- A hinge pin for the suspension of a small rover; the same pin serves all six hinges.
- Datum: the outer face of the hinge's fork, on the pin's axis.
- The fork is 26 mm wide overall, with 5 mm reamed holes in two cheeks, each 5.2 mm thick.
- Between the cheeks a 14 mm wide arm turns on polymer bushes of 5.04 mm bore.
- Room: at the tightest hinge the entry side has a recess of 7.6 mm diameter. On the far side there are 4.2 mm around the axis.
- Load: up to 190 N across the pin, swinging 15° each way.
- It goes in from one side, must not work out, and must come out again for service.
- Dry grit and dust. Six a year.

Taking the 190 N as a point load midway between the cheeks, 20.8 mm apart, is the harsh case: 190 x 20.8 / 4 = 990 N mm. On a 4.98 mm shank that gives 82 MPa. Strength is therefore no problem, and wear and rust decide the material. Tempered 420 stainless bar is hard enough to run in polymer bushes and needs no coating that would change the fit.

The shank is turned 0.02 mm under the fork's 5 mm holes, so it slides in by hand. A 7 mm head, 1.2 mm thick, fits the recess and stops it on one side.

On the other side a groove of 3.2 mm diameter takes a standard E-clip, about 7 mm across, which pulls off for service. The groove starts 0.5 mm beyond the fork, where the pin carries no load. The tip is bevelled to find the bushes.

CAD program (OpenSCAD, mm):

```openscad
// Pivot pin.

$fn = 96;

PIN_D = 5;
PIN_PLAY = 0.02;
FORK_W = 26;
PIVOT_PIN = [PIN_D, FORK_W, 7];  // diameter, grip, head
E_CLIP = [3.2, 7, 0.6];  // DIN 6799: groove, outside, thickness

// A pin from its tip to its head, which stands on z = 0 (radius, z).
function pin_outside(d, grip, head) =
    let (r = (d - PIN_PLAY) / 2, end = -grip - 2.5)
    [[r - 0.4, end], [r, end + 0.4], [r, 0], [head / 2, 0], [head / 2, 1.2]];

module pin_groove(grip) {
    z0 = -grip - 0.55 - E_CLIP[2];
    z1 = -grip - 0.5;
    translate([E_CLIP[0] / 2, z0])
        square([2, z1 - z0]);
}

module pin(size) {
    outside = pin_outside(size[0], size[1], size[2]);
    rotate_extrude()
        difference() {
            polygon(concat([[0, outside[0][1]]], outside, [[0, outside[4][1]]]));
            pin_groove(size[1]);
        }
}

pin(PIVOT_PIN);
```
